- Closes one side of a helicopter's tail gear case and carries one end of the tail rotor's shaft.
- Datum: shaft axis, and the case's flat side face.
- The case face reaches 46 mm forward, 23 mm back and 24 mm up and down.
- Its gear room opens there: 44 mm high at 31 mm forward, narrowing to 22 mm at 13 mm back, corners 6.5 mm. It's packed with grease.
- M3 threads in the case: 35 mm forward, 19.5 mm up and down; and 18 mm back, on the axis.
- Bearing 8 × 16 × 5 mm, fitted from inside, its inner side level with the case face.
- The shaft turns at 5,850 rpm. The gears load the bearing with up to 150 N, and the rotor pushes 30 N along the shaft.
- Outside, a sliding collar comes within 6.9 mm of the case face. Inside, on the right, a gear's 16 mm hub stands 2 mm from it.
- A bracket is screwed under the case first, its upper face 24 mm below the axis. On the left it reaches out beneath the plate's edge, 30 to 46 mm forward.
- Also on the left, the ear of the case's boom clamp stands 10.5 mm out from the case face, 7 mm up and down from the axis. Its rear side lies 46 mm forward.
- Two a machine, one each side: 200 yearly.

Bevel gears need their shaft held in place, and screws in clearance holes won't do that. I let the gear room locate the plate: a 1.5 mm spigot fills the opening with 0.05 mm of play all round. Spigot and bearing seat are milled in the same piece of 6061-T6.

The plate is 3 mm thick. The bearing needs more depth, so a 22 mm boss rises to 6 mm, which leaves a 3 mm wall round the seat and a 1 mm lip outside the outer ring. That stays 0.9 mm clear of the sliding collar.

A pocket ahead of the boss saves weight but keeps 2 mm of floor, so the grease stays in. The joint is bedded in sealant.

Outline and screws are the same above and below the axis, so one plate fits either side of the case.

The plate is a little smaller than the case face. With its lower edge at 24 mm, like the face's, it would have no gap to the bracket on the left, and an edge more than 0.05 mm too low would keep the spigot out. Nor would a front edge at 46 mm have any gap to the clamp's ear. So the top and bottom edges lie at 23.7 mm, both alike so that it still fits either side, and the front edge at 45.7 mm. That gives 0.3 mm to bracket and ear, of which the spigot's play can take 0.05 mm.

The part in build123d (millimetres):

```python
"""Tail plate."""

import functools
import math
from collections import namedtuple
from build123d import *

RIGHT = Vector(1, 0, 0)
FORE = Vector(0, 1, 0)
UP, DOWN = Vector(0, 0, 1), Vector(0, 0, -1)
CUT = Mode.SUBTRACT
PITCH = {3: 0.5, 4: 0.7, 5: 0.8, 6: 1.0, 8: 1.25, 10: 1.5}
BEARINGS = {  # bore, outside, width
    "608": (8, 22, 7), "685": (5, 11, 5), "686": (6, 13, 5), "688": (8, 16, 5), "6001": (12, 28, 8), "6002": (15, 32, 9),
    "6800": (10, 19, 5), "6807": (35, 47, 7), "6900": (10, 22, 6)}
TIGHT = 0.01
CASE_HIGH = 24
CASE_FRONT = 46
CASE_PLATE = 3
CASE_BOSS = 6
CASE_SPIGOT = 1.5
CASE_SCREWS = [(35, 19.5), (35, -19.5), (-18, 0)]  # from the tail shaft
Bore = namedtuple("Bore", "kind d at along depth through")


def drill(d, at, along, depth, through=True):
    return Bore("drill", d, Vector(at), Vector(along), depth, through)


def seat(d, at, along, depth, through=False):
    """A bored seat with a flat shoulder and a lead-in, N7 for a bearing of that size."""
    return Bore("seat", d - TIGHT, Vector(at), Vector(along), depth, through)


def pilot_of(bore):
    """Diameter and depth of the drilled hole under a thread or a reamed hole."""
    if bore.kind == "tap":
        return bore.d - PITCH[bore.d], bore.depth + 2 * PITCH[bore.d]
    if bore.kind == "ream":
        return bore.d - 0.2, bore.depth + 0.5
    return bore.d, bore.depth


def drilled(blank, bores):
    """The blank with its table of holes; blind holes end in the drill's point."""
    tools = []
    for bore in bores:
        plane = Plane(bore.at, z_dir=bore.along)
        tools.append(Solid.make_cylinder(bore.d / 2, bore.depth, plane))
        if bore.kind == "seat":
            tools.append(Solid.make_cone(bore.d / 2 + 0.3, bore.d / 2 - 0.3, 0.6, plane))
        elif not bore.through:
            d, depth = pilot_of(bore)
            tools.append(Solid.make_cylinder(d / 2, depth, plane))
            tools.append(Solid.make_cone(d / 2, 0, 0.3 * d, plane.offset(depth)))
    with BuildPart() as piece:
        add(blank)
        add(tools, mode=CUT)
    part = piece.part
    part.blank, part.bores = blank, bores
    return part


def rounded_path(points, closed=True):
    """Lines through (point, radius) corners, each rounded by its radius."""
    marks = []
    for k, (here, radius) in enumerate(points):
        if not radius:
            marks.append([here])
            continue
        back, on = ((points[(k + step) % len(points)][0] - here).normalized() for step in (-1, 1))
        half = math.radians(back.get_angle(on)) / 2
        crest = here + (back + on).normalized() * (radius / math.sin(half) - radius)
        marks.append([here + back * (radius / math.tan(half)), crest, here + on * (radius / math.tan(half))])
    edges = []
    for k, mark in enumerate(marks):
        if len(mark) == 3:
            edges.append(Edge.make_three_point_arc(*mark))
        following = marks[(k + 1) % len(marks)][0]
        if (closed or k + 1 < len(marks)) and (following - mark[-1]).length > 1e-6:
            edges.append(Edge.make_line(mark[-1], following))
    return Wire(edges)


def outline(corners):
    """A flat face through corners (u, v) or (u, v, radius)."""
    return Face(rounded_path([(Vector(*c[:2]), c[2] if len(c) > 2 else 0) for c in corners]))


SKETCH_PLANES = {"Z": (Plane.XY, UP), "X": (Plane.YZ, RIGHT), "Y": (Plane.XZ, FORE)}


def pad(corners, start, end, along="Z", mode=Mode.ADD):
    """Extrudes an outline, drawn in x y, y z or x z, from start to end along Z, X or Y."""
    plane, way = SKETCH_PLANES[along]
    sketch = corners if isinstance(corners, Face) else outline(corners)
    extrude(Pos(way * start) * (plane * sketch), end - start, dir=way, mode=mode)


def boss(d, at, along, long, mode=Mode.ADD):
    add(Solid.make_cylinder(d / 2, long, Plane(Vector(at), z_dir=along)), mode=mode)


PLATE_FRONT, PLATE_HIGH = CASE_FRONT - 0.3, CASE_HIGH - 0.3  # clear of the clamp's ear and of the bracket
PLATE_SIDE = [(PLATE_FRONT, -PLATE_HIGH), (PLATE_FRONT, PLATE_HIGH), (30, PLATE_HIGH, 10), (-12, 13.5, 10), (-23, 5, 4), (-23, -5, 4), (-12, -13.5, 10), (30, -PLATE_HIGH, 10)]
GEAR_ROOM = [(31, -22, 6.5), (31, 22, 6.5), (-13, 11, 6.5), (-13, -11, 6.5)]


@functools.cache
def make_tail_plate():
    """Its spigot in the gear room sets the tail shaft square to the boom."""
    _, outside, wide = BEARINGS["688"]
    with BuildPart() as plate:
        pad(PLATE_SIDE, 0, CASE_PLATE)
        boss(outside + 6, (0, 0, 0), UP, CASE_BOSS)
        with BuildSketch():
            add(outline(GEAR_ROOM))
            offset(amount=-0.05)
        extrude(amount=-CASE_SPIGOT)
        pad([(15, -12, 4.5), (28, -15, 4.5), (28, 15, 4.5), (15, 12, 4.5)], 0.5, CASE_PLATE, mode=CUT)
    inside = (0, 0, -CASE_SPIGOT)
    return drilled(plate.part, [drill(13, inside, UP, CASE_SPIGOT + CASE_BOSS), seat(outside, inside, UP, CASE_SPIGOT + wide),
                                *(drill(3.2, (y, z, CASE_PLATE), DOWN, CASE_PLATE) for y, z in CASE_SCREWS)])


result = make_tail_plate()
```
